Requirements for the handle of a small air valve, turned by the free hand of a patient wearing a therapy glove:

- Datum: the valve's centre, z along its stem, y along the tube.
- The stem is 5 mm round with two flats 4 mm apart, facing ±y when open. It tapers slightly upward and ends at z = 6.8. The handle also keeps the stem from dropping out.
- The valve body is 11 mm across with its top at z = 4 and a 7.9 mm bore there. A rubber seal in the bore ends at z = 3.
- Two teeth on the body reach z = 5.5. Each spans 45°, centred at 45° and 225° from x.
- Turn exactly 90° clockwise from open to shut, stopping on the teeth.
- Show the setting by sight and touch.
- Indoor use, weak fingers, parcel post.

Each glove has five, so 50,000 are needed a year.

A weak hand needs something to pinch, and the eye needs a pointer. The knob is a drop-shaped disc, 15.5 mm across, with a grip about 4 mm wide rising nearly 3 mm above it. Disc and grip both point along y, so an open valve shows its grip in line with the tube.

Under the disc, a 7.65 mm hub enters the bore and ends at z = 3.2, just clear of the seal. Two lugs of 45° stand beside it, centred on the x axis. The teeth leave gaps of 135°, so the lugs can travel 135 − 45 = 90°, and the valve needs no other stop. The disc clears the teeth by 0.2 mm, as the lugs clear the body.

The socket follows the stem's flats and taper with 0.1 mm a side for adhesive, which then holds the stem in the valve. Everything draws along z, so ABS is moulded in a plain two-part mould.

The part in CadQuery (millimetres):

```python
"""Valve knob."""

import math
import cadquery as cq

DRAFT = 1
SLOPE, PIN_SLOPE = math.tan(math.radians(DRAFT)), 0.011
PLAY = 0.1
KNOB_D, KNOB_POINT, KNOB_Z, KNOB_T, GRIP_H, GRIP_W = 15.5, 9.8, 5.7, 2.2, 3, 4.4
VALVE_D = 11
VALVE_END = 4
VALVE_PLAY = 0.2
SEAL_END = 3
STEM_D = 5
STEM_FLATS = 4
STEM_TOP = 6.8
HUB_D = 7.65
LUG_AT = 22.5
LUG_ARC = 45
HUB_Z = SEAL_END + VALVE_PLAY


def upright(profile, arc=360):
    """A profile of (radius, z) revolved about z."""
    return cq.Workplane("XZ").polyline(profile).close().revolve(arc, (0, 0, 0), (0, 1, 0))


def lugs(inner, z0, z1, start):
    """Two sectors, half a turn apart, out to the body's rim."""
    outer = VALVE_D / 2 - VALVE_END * SLOPE
    lug = upright([(inner, z0), (outer, z0), (outer, z1), (inner, z1)], LUG_ARC)
    return lug.rotate((0, 0, 0), (0, 0, 1), start).union(lug.rotate((0, 0, 0), (0, 0, 1), start + 180))


def stem(z0, z1, over=0.0):
    """Round with two flats, which face the ports of an open valve."""
    sections = []
    for z in (z0, z1):
        r = (STEM_D + over) / 2 - z * PIN_SLOPE
        y = (STEM_FLATS + over) / 2 - z * PIN_SLOPE
        x = math.sqrt(r**2 - y**2)
        sections.append(
            cq.Workplane("XY", origin=(0, 0, z))
            .moveTo(-x, -y)
            .lineTo(x, -y)
            .threePointArc((r, 0), (x, y))
            .lineTo(-x, y)
            .threePointArc((-r, 0), (-x, -y))
            .close()
            .val()
        )
    return cq.Workplane(obj=cq.Solid.makeLoft(sections, True))


def knob_socket():
    return stem(HUB_Z, STEM_TOP + PLAY / 2, 2 * PLAY)


edge, top, point = KNOB_D / 2, KNOB_Z + KNOB_T, KNOB_POINT + 0.4
flank = math.acos(edge / point)
across, along = math.sin(flank), math.cos(flank)
tip_r = 1.2
tip_y = point - tip_r * point / edge

# drop-shaped disc, domed
knob = (
    cq.Workplane("XY", origin=(0, 0, KNOB_Z))
    .moveTo(edge * across, edge * along)
    .lineTo(tip_r * across, tip_y + tip_r * along)
    .threePointArc((0, tip_y + tip_r), (-tip_r * across, tip_y + tip_r * along))
    .lineTo(-edge * across, edge * along)
    .threePointArc((0, -edge), (edge * across, edge * along))
    .close()
    .extrude(KNOB_T + 1, taper=2 * DRAFT)
    .intersect(upright([(0, KNOB_Z), (point + 1, KNOB_Z), (point + 1, top - 0.9), (0, top + 0.3)]))
)

# grip
sections = []
for y, share in ((0.4 - edge, 0.45), (-edge / 2, 0.86), (0, 1), (KNOB_POINT / 2, 0.8), (KNOB_POINT - 0.9, 0.35)):
    half_w, height = GRIP_W / 2 * share, (GRIP_H + KNOB_T / 2) * (0.35 + 0.65 * share)
    sections.append(
        cq.Workplane("XZ", origin=(0, y, KNOB_Z + KNOB_T / 2))
        .moveTo(half_w, 0)
        .ellipseArc(half_w, height, 0, 90)
        .ellipseArc(half_w, height, 90, 180)
        .close()
        .val()
    )
knob = knob.union(cq.Workplane(obj=cq.Solid.makeLoft(sections)))

# hub, stop lugs and socket
result = (
    knob.union(upright([(0, HUB_Z), (HUB_D / 2 - 0.05, HUB_Z), (HUB_D / 2, KNOB_Z), (0, KNOB_Z)]))
    .union(lugs(STEM_D / 2, VALVE_END + VALVE_PLAY, KNOB_Z, LUG_AT - LUG_ARC))
    .cut(knob_socket())
)
```
